The wearer's side of a lithium battery box, 20,000 a year, passes 222 N from a back pad to an aluminium frame inside, outdoors. In mm (x across, y up, z away from the back, floor outside at 0), the frame's M3 threads stand at (±61.5, -10) and (±46, -10) at z 12 and (±50, -41) at z 8; the pad is screwed on at (±46, -10) and (±46, 38), with a 38 wide strap behind it needing 3 of room; a circuit board sits at z 11 on (±34.5, 9) and (±34.5, 39), with a sounder at (-14, 36). The battery's underside lies at z 23.7: its lower end rests on the frame, and its upper end, 113 wide from y 18.5 to 38.5, needs a rest here. The lid, 140 x 100 from y -53 to 47, seals at z 25 with screws at (±61.5, 37), (±61.5, 3), (±61.5, -43) and (0, -43); rubber boots fill side gaps from y -39.4 to -3.4 above z 2.8, a soft key strip fills a 36 wide gap in the top above z 8, and 12 mm panel fittings sit in both sides at y 20, z 12.

It holds lithium cells, so the plastic is flame-rated PC-ABS, moulded with a 1.8 wall and 1 degree of draft, and 0.5 to 0.7 on the ribs and the bosses under the frame.

- **Load path.** Bosses rise from the floor to the frame's threads at z 12 and z 8. Ribs tie them to each other, to the lid screws' wells and so to the walls. The ribs beside the upper row are as tall as its bosses and bear on the frame too. Two long ribs stiffen the floor and dip under the frame.
- **Strap.** Four pads stand 3 out from the floor at the back pad's screws and leave the strap its room.
- **Lid screws.** They go in from the wearer's side through deep wells, so the outside of the lid stays plain.
- **Gaps.** Those for boots and key strip are open at the rim, with sides spread by 3 degrees. The rubber slides in, and the mould shuts there without slides. Only the two round panel holes need one each.
- **Sounder.** A 4 mm port lets it be heard, and a 10 mm water-repellent mesh, stuck over it on the inside, keeps the rain out.

The model, in FreeCAD:

```python
"""Lumbar tray."""

import math
import FreeCAD as App
import Part
from FreeCAD import Vector

POD_LEAN = 8
ROOT_R = 0.5
GASKET_SET = 1
TUBE_H = 18
TUBE_W = 12
TUBE_R = 2
TUBE_UP = 103
SLEEVE_WALL = 1.6
SLEEVE_PLAY = 0.3
SLEEVE_RIB = (6, 1)
CREST_FACE = 12
LUG_FACE = 8
BELT_LEAN = 10
BELT_BACK = 106
BOX_STANDOFF = 3
BOX_UP, BOX_W, BOX_FOOT, BOX_HEAD, BOX_R, BOX_WALL = 94, 140, -53, 47, 7, 1.8
TRAY_TOP = 25
BOX_TUBE_Z = 13.9
LID_SCREW_X, CHIN_SCREW = 61.5, (0, -43)
LID_SCREWS = [(LID_SCREW_X, y) for y in (37, 3, CHIN_SCREW[1])]
PLATE_SCREW_Y = -10
TRAY_SCREW_X = LID_SCREW_X
BELT_SCREW_X = 46
BELT_BOSS = (46, 38)
LUG_SCREW = (50, -41)
TRAY_RIB_W, TRAY_RIB_TOP, TRAY_RIB_X, TRAY_TIE_W, TRAY_STAY_W = 1.4, 7.5, 24, 1.8, 3
CELL_Z = 33.7
PACK_T = 20
MAIN_Z = 11
MAIN_HOLES = [(34.5, 39), (34.5, 9)]
PANEL_Y = 20
PANEL_Z = 12
PANEL_HOLE = 12.2
BOOT_SPAN = (-39.4, -3.4)
BOOT_FOOT = 2.8
BOOT_R = 4
STRIP_W = 36
STRIP_FOOT = 8
SOUNDER_AT = (-14, 36)
SOUND_PORT = 4
CLEAR = {2: 2.4, 2.5: 2.9, 3: 3.4, 4: 4.5}
PILOT = 2.3  # for 2.9 thread-forming screws


def sin(angle):
    return math.sin(math.radians(angle))


def cos(angle):
    return math.cos(math.radians(angle))


def tan(angle):
    return math.tan(math.radians(angle))


def both_sides(spots):
    return [(side * x, y) for x, y in spots for side in (1, -1)]


TUBE_TWIST = POD_LEAN + BELT_LEAN
TUBE_BACK = (BELT_BACK + BOX_STANDOFF + BOX_TUBE_Z - TUBE_UP * sin(TUBE_TWIST)) / cos(TUBE_TWIST)
BOX_TUBE_Y = TUBE_UP * cos(TUBE_TWIST) - TUBE_BACK * sin(TUBE_TWIST) - BOX_UP
ACROSS = App.Rotation(Vector(1, 1, 1), 120)  # x to y, y to z, z to x


def cone(d, z0, z1, draft=1, at=(0, 0)):
    """A boss or core pin, d across at z0, that narrows toward z1."""
    height = abs(z1 - z0)
    base, way = Vector(at[0], at[1], z0), Vector(0, 0, z1 - z0)
    if draft:
        return Part.makeCone(d / 2, d / 2 - height * tan(draft), height, base, way)
    return Part.makeCylinder(d / 2, height, base, way)


def hole(d, z0, z1, spots=((0, 0),)):
    return [cone(d, z0, z1, 0, at) for at in spots]


def countersink(size, z, way, spots):
    """The seat of an ISO 10642 head in a face at z; way points into the piece."""
    return [cone(2.24 * size + 0.1, z, z + way * 0.62 * size, 45, at) for at in spots]


def rounded(corners, z=0):
    """A flat outline at z from its corners (x, y) or (x, y, radius)."""
    points = [Vector(corner[0], corner[1], z) for corner in corners]
    bends = []
    for i, corner in enumerate(corners):
        at = points[i]
        radius = corner[2] if len(corner) > 2 else 0
        if radius:
            back = (points[i - 1] - at).normalize()
            ahead = (points[(i + 1) % len(points)] - at).normalize()
            half = back.getAngle(ahead) / 2
            reach = radius / math.tan(half)
            middle = at + (back + ahead).normalize() * (radius / math.sin(half) - radius)
            bends.append([at + back * reach, middle, at + ahead * reach])
        else:
            bends.append([at])
    edges = []
    for i, bend in enumerate(bends):
        edges.append(Part.LineSegment(bends[i - 1][-1], bend[0]).toShape())
        if len(bend) == 3:
            edges.append(Part.Arc(*bend).toShape())
    return Part.Wire(edges)


def rectangle(x0, x1, y0, y1, radius=0):
    return [(x0, y0, radius), (x1, y0, radius), (x1, y1, radius), (x0, y1, radius)]


def drafted(x0, x1, y0, y1, z0, z1, draft=1, radius=0):
    """A prism over a rectangle at z0 that narrows toward z1."""
    slope = abs(z1 - z0) * tan(draft)
    wide = rounded(rectangle(x0, x1, y0, y1, radius), z0)
    narrow = rounded(rectangle(x0 + slope, x1 - slope, y0 + slope, y1 - slope, radius - slope if radius else 0), z1)
    return Part.makeLoft([wide, narrow], True, True)


def rib(a, b, width, z0, z1, draft=1):
    run = Vector(*b) - Vector(*a)
    shape = drafted(0, run.Length, -width / 2, width / 2, z0, z1, draft)
    shape.Placement = App.Placement(Vector(*a), App.Rotation(Vector(0, 0, 1), math.degrees(math.atan2(run.y, run.x))))
    return shape


def root_edges(part, z):
    """Where walls, ribs and bosses rise from the flat faces at z."""
    standing = [face for face in part.Faces if face.CenterOfMass.z - z > 0.01]
    return [edge for face in standing for edge in face.Edges
            if abs(edge.BoundBox.ZMin - z) < 0.01 and abs(edge.BoundBox.ZMax - z) < 0.01]


def rooted(shape, z):
    """A rib or boss that rises from a floor at z, with a radius round its root."""
    box = shape.BoundBox
    slab = Part.makeBox(box.XLength + 4 * ROOT_R, box.YLength + 4 * ROOT_R, ROOT_R,
                        Vector(box.XMin - 2 * ROOT_R, box.YMin - 2 * ROOT_R, z - ROOT_R))
    foot = slab.fuse(shape)
    return foot.makeFillet(ROOT_R, root_edges(foot, z)).cut(slab)


SLEEVE = App.Placement(Vector(0, BOX_TUBE_Y, BOX_TUBE_Z), App.Rotation(Vector(1, 0, 0), TUBE_TWIST - 90))  # the frame's own axes: y toward the wearer, z up, leaning 18 degrees away from the back
PLATE_HOLES = both_sides([(TRAY_SCREW_X, PLATE_SCREW_Y), (BELT_SCREW_X, PLATE_SCREW_Y)])
LUG_HOLES = both_sides([LUG_SCREW])
SLEEVE_HALF = (TUBE_W + SLEEVE_PLAY) / 2 + SLEEVE_WALL


def sleeve_room():
    """The room for the frame's sleeve and for the rib on its wearer's side, with play all round."""
    half_w = SLEEVE_HALF + SLEEVE_PLAY
    half_h = (TUBE_H + SLEEVE_PLAY) / 2 + SLEEVE_WALL + SLEEVE_PLAY
    rib_w, rib_h = SLEEVE_RIB[1] + SLEEVE_PLAY, SLEEVE_RIB[0] / 2 + SLEEVE_PLAY
    outlines = [
        rectangle(-half_w, half_w, SLEEVE_PLAY / 2 - half_h, SLEEVE_PLAY / 2 + half_h, TUBE_R + SLEEVE_WALL + SLEEVE_PLAY),
        rectangle(SLEEVE_HALF - rib_w, SLEEVE_HALF + rib_w, -rib_h, rib_h, 0.5 + SLEEVE_PLAY),
    ]
    room = []
    for outline in outlines:
        face = Part.Face(rounded(outline))
        face.Placement = SLEEVE * App.Placement(Vector(-BOX_W / 2, 0, 0), ACROSS)
        room.append(face.extrude(Vector(BOX_W, 0, 0)))
    return room


def tray_skin(inset=0):
    skin = drafted(inset - BOX_W / 2, BOX_W / 2 - inset, BOX_FOOT + inset, BOX_HEAD - inset, TRAY_TOP, inset, 1, BOX_R - inset)
    return skin.makeFillet(3 - inset, [edge for edge in skin.Edges if edge.BoundBox.ZMax < inset + 0.01])


def notch(low, high, foot, radius):
    """A gap in the tray's wall, with sides that open toward the rim."""
    lean = (TRAY_TOP - foot) * tan(3)
    return Part.Face(rounded([(low + lean / 2, foot, radius), (high - lean / 2, foot, radius), (high + lean / 2, TRAY_TOP), (low - lean / 2, TRAY_TOP)]))


def tray_notches(past=1):
    """For the two boots and the key strip."""
    boots = notch(*BOOT_SPAN, BOOT_FOOT, BOOT_R)
    boots.Placement = App.Placement(Vector(-BOX_W / 2 - past, 0, 0), ACROSS)
    strip = notch(-STRIP_W / 2, STRIP_W / 2, STRIP_FOOT, 3)
    strip.Placement = App.Placement(Vector(0, BOX_HEAD - BOX_WALL - 1, 0), App.Rotation(Vector(1, 0, 0), 90))
    return [boots.extrude(Vector(BOX_W + 2 * past, 0, 0)), strip.extrude(Vector(0, BOX_WALL + 1 + past, 0))]


def panel_hole(side):
    return Part.makeCylinder(PANEL_HOLE / 2, BOX_W, Vector(side * (BOX_W / 2 - BOX_WALL - 0.6), PANEL_Y, PANEL_Z), Vector(side, 0, 0))


LID_HOLES = both_sides(LID_SCREWS) + [CHIN_SCREW]
LID_BASE, LID_SEAT, PACK_Z = TRAY_TOP + GASKET_SET, TRAY_TOP - 2.5, CELL_Z - PACK_T / 2


def at_wall(at):
    """Where a rib from a lid screw's boss ends in the nearest wall."""
    reach = BOX_WALL - 0.7
    return (math.copysign(BOX_W / 2 - reach, at[0]), at[1]) if at[0] else (0, BOX_FOOT + reach)


def tray_ties():
    """Ribs that tie the wells to the walls, and to the two rows of screws in the frame. The tall ones bear on its crest."""
    (upper, middle, lower), (outer, inner) = LID_SCREWS, PLATE_HOLES[::2]
    ties = [(outer, middle, TRAY_STAY_W, CREST_FACE), (inner, middle, TRAY_TIE_W, CREST_FACE), (LUG_SCREW, lower, TRAY_TIE_W, TRAY_RIB_TOP), (BELT_BOSS, upper, TRAY_TIE_W, TRAY_RIB_TOP)]
    ways = [*((*ends, *size) for a, b, *size in ties for ends in zip(both_sides([a]), both_sides([b]))), (*PLATE_HOLES[:2], TRAY_TIE_W, CREST_FACE),
            *((at, at_wall(at), TRAY_TIE_W, LID_SEAT) for at in LID_HOLES)]
    return [rooted(rib(a, b, width, BOX_WALL - 0.1, z, 0.5), BOX_WALL) for a, b, width, z in ways]


def tray_ribs():
    """Ribs that stiffen the floor behind the back pad. They dip under the frame's sleeve."""
    floor, low, high = BOX_WALL - 0.1, BOX_FOOT + BOX_WALL - 0.5, BOX_HEAD - BOX_WALL + 0.5
    sleeve = sleeve_room()
    ways = [*zip(both_sides([(TRAY_RIB_X, low)]), both_sides([(TRAY_RIB_X, high)])), *zip(LUG_HOLES, PLATE_HOLES[2:])]
    return [rooted(rib(a, b, TRAY_RIB_W, floor, TRAY_RIB_TOP, 0.7), BOX_WALL).cut(sleeve) for a, b in ways]


floor = BOX_WALL - 0.1
tray = tray_skin().cut(tray_skin(BOX_WALL))
tray = tray.cut([*tray_notches(), panel_hole(1), panel_hole(-1)])

bosses = [cone(10.2, floor, TRAY_TOP + 0.3, 1, at) for at in LID_HOLES]  # wells for the lid's screws
for x, y in both_sides(LID_SCREWS[:1]):  # ribs that carry the battery's upper holder
    bosses.append(rib((x * 0.85, y), (x * 0.94, y), 2, floor, PACK_Z, 0.5))
bosses += [cone(5, floor, MAIN_Z, 1, at) for at in both_sides(MAIN_HOLES)]
bosses += [cone(6.2, floor, LUG_FACE, 1, at) for at in both_sides([BELT_BOSS])]
bosses += [cone(8, 0, -BOX_STANDOFF, 5, at) for at in PLATE_HOLES[2:] + both_sides([BELT_BOSS])]
bosses += [cone(7, floor, CREST_FACE, 0.7, at) for at in PLATE_HOLES]
bosses += [cone(7, floor, LUG_FACE, 0.7, at) for at in LUG_HOLES]
tray = tray.multiFuse(bosses)
tray = tray.cut([cone(1.85, MAIN_Z, BOX_WALL, 0.5, at) for at in both_sides(MAIN_HOLES)])
tray = tray.makeFillet(ROOT_R, root_edges(tray, BOX_WALL))

mid_wall = tray_skin(BOX_WALL / 2)
tray = tray.multiFuse([wall.common(mid_wall) for wall in tray_ribs() + tray_ties()]).removeSplitter()

for at in LID_HOLES:
    tray = tray.cut([cone(6.8, 0, LID_SEAT, 1, at), cone(CLEAR[3], 0, LID_BASE, 0, at), cone(6, LID_BASE, TRAY_TOP - 0.7, 2, at)])
tray = tray.cut([cone(PILOT + 0.1, -BOX_STANDOFF, LUG_FACE - BOX_WALL, 0.5, at) for at in both_sides([BELT_BOSS])])
tray = tray.cut([cone(CLEAR[3] + 0.2, -BOX_STANDOFF, CREST_FACE, 0.5, at) for at in PLATE_HOLES + LUG_HOLES] + countersink(3, 0, 1, PLATE_HOLES[:2] + LUG_HOLES))
tray = tray.cut(hole(SOUND_PORT, 0, BOX_WALL, [SOUNDER_AT]))

result = tray
Part.show(result)
```
